A lidar looks out through the slot between a robot's lid and its payload deck. Five identical posts hold that slot open, so we need 5,000 a year.

The lid's top and the deck's underside are 27.5 mm apart and must stay parallel. Each sheet has three M4 screws for every post, on a 32 mm circle, 120 degrees apart and in line from top to bottom. They reach up to 8 mm into the post.

Some posts carry things down their middle: a cable grommet 21.6 mm across, just under the deck, or a switch with a 19 mm ring nut that hangs 22 mm down. Leads with a network plug pass through 20 mm holes in the sheets.

At worst one post takes 650 N straight down. Each post shades the lidar, so stay under 50 mm across. The lidar's housing, 79.3 mm across, stands up through the lid, and the nearest post's axis is 61 mm from its own; the two must not touch. The posts are in plain view, indoors.

A tube does both jobs, carrying the deck and passing the leads. I cut slugs from thick 6061 tube and face both ends on the lathe, which sets the 27.5 mm length and keeps the ends parallel.

The bore is 24 mm, to clear the 21.6 mm grommet. With 40 mm outside, the wall is 8 mm and the screw circle runs along its middle, leaving 2 mm of metal on each side of an M4 thread. The post is 10 mm narrower than the shading allows, but the lidar's housing sets the tighter limit: 61 less 39.65 leaves a radius of 21.35 mm, so a post of 42.7 mm would touch it. This one clears it by 1.35 mm and must not grow.

Each screw position is one 3.3 mm hole drilled right through, so top and bottom line up by themselves. It is tapped 10 mm deep from both ends, 2 mm more than the screws need.

Strength decides nothing here: 650 N on about 766 mm² is 0.85 MPa. The outer edges are broken by 0.4 mm, and the post is anodised black.

The part in CadQuery (millimetres):

```python
"""Post."""

import cadquery as cq

LID_Z = 262
UNDERDECK_Z = 289.5
LEAD_IN = 0.4
POST_D, POST_H = 40, UNDERDECK_Z - LID_Z
POST_BORE = 24
POST_PCD = 32
POST_THREAD = 10


def pierce(body, d, z, depth):
    """Holes square to the plane, so deep to each side of it."""
    holes = (
        cq.Workplane("XY", origin=(0, 0, z))
        .polarArray(POST_PCD / 2, 0, 360, 3)
        .circle(d / 2)
        .extrude(depth, both=True)
    )
    return body.cut(holes)


post = (
    cq.Workplane("XY")
    .circle(POST_D / 2)
    .extrude(POST_H)
    .edges("%CIRCLE")
    .chamfer(LEAD_IN)
    .cut(cq.Workplane("XY").circle(POST_BORE / 2).extrude(POST_H))
)
post = pierce(post, 3.3, 0, 2 * POST_H)
for z in (0, POST_H):
    post = pierce(post, 4, z, POST_THREAD)

result = post
```
